- Keeps rain, branches and knocks off the control panel at the tail of a tracked carrier, while an operator reaches in from behind.
- The panel is 2 mm mild steel and slopes at 55° to the ground. Positions are from its lower edge, up the slope, and from the middle:
  - stop knob, 55 mm across, at 48 up and 128 right, standing 67 off the panel; it must be easy to hit but not stick out
  - key switch, 32 mm across, at 48 up and 145 left
  - radio aerial, 40 mm across and 10 high, at 98 up and 102 right; it needs an open view to the rear
- The deck begins 146 mm up the slope, and nothing should rise above it.
- People will lean on it. Hosed down, outdoors.
- 60 a year.

A roof and two sides are enough, as the operator and the aerial both need the rear open. I cut the hood from 2 mm S235 and fold two cheeks down from a flat roof. Mild steel welds straight to the panel and takes the same paint.

The roof is level and 10 mm below the deck. It reaches 115 mm back from the panel, which ends it about flush with the stop knob's rim: a palm finds the knob, a branch doesn't. At 394 wide, it leaves over 30 mm for fingers beside the knob and the key.

The cheeks are 73 high and cut to the panel's slope, so they work as brackets when someone leans on the roof. Their free lower corners have a 10 mm radius. The cheeks do shade the aerial toward the rear quarters; I accept that for the stiffness and cover they give.

CAD program (CadQuery, mm):

```python
"""Hood, drawn in its place on the carrier: X forward, Y left from the middle, Z up from the ground. The panel's lower edge is at X -677, Z 444."""

import math
import cadquery as cq

THIN = 2
BEND_R = 3
KNEE_Z = 444
DECK_Z = 563
TAIL_X = -677
DECK_REAR = -593
RISE = DECK_Z - KNEE_Z
HOOD_X, HOOD_HALF, HOOD_LOW, HOOD_TOP = -715, 197, 480, 553


def tail_at(z):
    """X of the sloping tail panel at height z."""
    return TAIL_X + (z - KNEE_Z) * (DECK_REAR - TAIL_X) / RISE


outer_r = BEND_R + THIN
bend_y, bend_z = HOOD_HALF - outer_r, HOOD_TOP - outer_r  # the bend's axis
c45 = math.sqrt(0.5)

roof = cq.Workplane("XY", origin=(HOOD_X, 0, HOOD_TOP - THIN)).box(
    tail_at(HOOD_TOP - THIN) - HOOD_X, 2 * bend_y, THIN, centered=(False, True, False)
)

side = (
    cq.Workplane("XZ", origin=(0, HOOD_HALF, 0))
    .polyline([(HOOD_X, HOOD_LOW), (tail_at(HOOD_LOW), HOOD_LOW), (tail_at(bend_z), bend_z), (HOOD_X, bend_z)])
    .close()
    .extrude(THIN)
)

bend = (
    cq.Workplane("YZ", origin=(HOOD_X, 0, 0))
    .moveTo(bend_y, HOOD_TOP)
    .threePointArc((bend_y + outer_r * c45, bend_z + outer_r * c45), (HOOD_HALF, bend_z))
    .lineTo(HOOD_HALF - THIN, bend_z)
    .threePointArc((bend_y + BEND_R * c45, bend_z + BEND_R * c45), (bend_y, HOOD_TOP - THIN))
    .close()
    .extrude(tail_at(bend_z) - THIN - HOOD_X)  # corner relief
)

hood = (
    roof.union(bend)
    .union(side)
    .union(bend.mirror("XZ"))
    .union(side.mirror("XZ"))
)
hood = hood.faces("<Z").edges("<X").fillet(10)

result = hood
```
